An iron casting is to be bolted between steel plates without machining its large faces, which may be 5 mm off their nominal plane. Round every screw it has a drilled seat, 50 mm in diameter, whose cylindrical wall ends 5 mm below the nominal face and whose floor is the drill's 118° point. The part wanted here fills that seat and carries the steel plate 6 mm above the nominal face. At ten places the screw is an M20 with about 110 kN of preload, which must be free to shift 4 mm any way while the casting is centred; at twelve it is an M16. One machine has all 22 places, which makes 66 parts a year, used indoors.

The button is turned and parted from C45 hollow bar, and its flat face is ground, because that face sets the plate's height.

Its lower end is a cone of the same 118° as the drill, so it beds on the seat as drilled and no flat-bottomed cutter is needed. The diameter of 49.6 mm drops into the 50 mm seat. Standing 6 mm proud, it still keeps the plate 1 mm clear of a face cast 5 mm high.

The 28.575 mm bore leaves the M20 screw 4.3 mm each way. The ring that remains has 1,291 mm², so 110 kN presses on it with 85 MPa.

The model, in build123d:

```python
"""Seat button."""

from math import radians, sin, tan
from build123d import *

DRILL_POINT = 1 / tan(radians(59))  # its height by its radius
BUTTON_SEAT, BUTTON_PROUD, BUTTON_D, BUTTON_BORE = (50, 5), 6, 49.6, 28.575


def outline(*corners):
    """A face through corners (x, y), or (x, y, radius) where they are rounded."""
    at, ends, edges = [Vector(*c[:2]) for c in corners], [], []
    for k, corner in enumerate(corners):
        back, on = (at[k - 1] - at[k]).normalized(), (at[(k + 1) % len(at)] - at[k]).normalized()
        r, half = corner[2] if len(corner) > 2 else 0, radians(back.get_angle(on)) / 2
        ends.append((at[k] + back * r / tan(half), at[k] + on * r / tan(half)))
        if r:
            edges.append(Edge.make_three_point_arc(ends[k][0], at[k] + (back + on).normalized() * (r / sin(half) - r), ends[k][1]))
    edges += [Edge.make_line(ends[k - 1][1], ends[k][0]) for k in range(len(at))]
    face = Face(Wire.combine(edges)[0])
    return face if face.normal_at().Z > 0 else -face


def button_profile():
    """z = 0 is its flat face; the cone matches the drill's point."""
    def cone(r):
        return r, -BUTTON_PROUD - BUTTON_SEAT[1] - (BUTTON_SEAT[0] / 2 - r) * DRILL_POINT

    bore, r = BUTTON_BORE / 2, BUTTON_D / 2
    return [(bore, 0), (r, 0), cone(r), cone(bore + 1), (bore, cone(bore + 1)[1])]


with BuildPart() as button:
    with BuildSketch(Plane.XZ):
        add(outline(*button_profile()))
    revolve(axis=Axis.Z)

result = button.part
```
